In a microscope's focus drive, a brass slide runs in a dovetail groove. This part fills the gap along the groove's left flank, so that play can be taken up at assembly and again after wear.

- Gap: 1.49 mm between two parallel flanks, measured square to them. They stand at 60° to the groove's floor. The groove is 4 mm deep and 51.5 mm long.
- Adjustment: four M2 set screws come through the arm parallel to the floor, 1.9 mm above it, at 4, 18.5, 33 and 47.5 mm from the groove's lower end.
- Motion: the greased slide travels 42 mm and must not drag this part along.
- Load: the slide presses on it with up to 67 N near one end.
- Setting: indoors.
- Quantity: 10,000 a year.

This is a thin strip that four screws push against a moving slide, so it must bend slightly, slide well and stay in place. Phosphor bronze is springy enough to follow the screws and runs on greased brass.

The section is a parallelogram with 60° flanks, 1.47 mm thick, which leaves about 0.02 mm for the screws to close. It is 3.8 mm deep in the 4 mm groove, so it bears on the flanks and does not stand proud of the groove. Strip can be bought with this bevel. Each gib is then sawn to 51.5 mm, and no thin flank has to be clamped and milled.

Each screw enters a 2 mm dimple with a conical bottom. Without the dimples, only friction would stop the slide from carrying the gib along. They are drilled in the screws' direction, not square to the flank, so the tips enter straight. About 0.6 mm of bronze remains under each, and the sliding face stays whole.

CAD program (CadQuery, mm):

```python
"""Gib, drawn where it sits in the microscope: z points up, the groove's lower end is at z = 132 and its floor at y = 91.5."""

from math import radians, tan
import cadquery as cq

ARM_TOP = 183.5
GUIDE_Y = 87.5
GUIDE_Z = 132
DOVE_DEPTH = 4
DOVE_ANGLE = 60
GIB_BACK, GIB_T, GIB_M, GIB_DIMPLE = 11.7, 1.7, 2, 0.4  # the gib in the left flank takes up the slide's play and wear
SLIDE_BACK = GUIDE_Y + DOVE_DEPTH
GIB_Y, GIB_Z, GIB_PITCH = GUIDE_Y + 2.1, 136, 14.5
GIB_SCREWS = [((SLIDE_BACK - GIB_Y) / tan(radians(DOVE_ANGLE)) - GIB_BACK, GIB_Y, GIB_Z + k * GIB_PITCH) for k in range(4)]


def lean(y):
    return (SLIDE_BACK - y) / tan(radians(DOVE_ANGLE))


def drill(d, depth):
    """A drill with its point, which goes in along +x from 1 mm outside the origin."""
    return (
        cq.Workplane("XY")
        .polyline([(-1, 0), (-1, d / 2), (depth - 1, d / 2), (depth - 1 + 0.3 * d, 0)])
        .close()
        .revolve(360, (0, 0, 0), (1, 0, 0))
    )


FRONT, BACK = GUIDE_Y + 0.1, SLIDE_BACK - 0.1
GIB = [
    (lean(BACK) - GIB_BACK, BACK),
    (lean(FRONT) - GIB_BACK, FRONT),
    (lean(FRONT) - GIB_BACK + GIB_T, FRONT),
    (lean(BACK) - GIB_BACK + GIB_T, BACK),
]

gib = cq.Workplane("XY", origin=(0, 0, GUIDE_Z)).polyline(GIB).close().extrude(ARM_TOP - GUIDE_Z)
for at in GIB_SCREWS:
    gib = gib.cut(drill(GIB_M, 1 + GIB_DIMPLE).translate(at))

result = gib
```
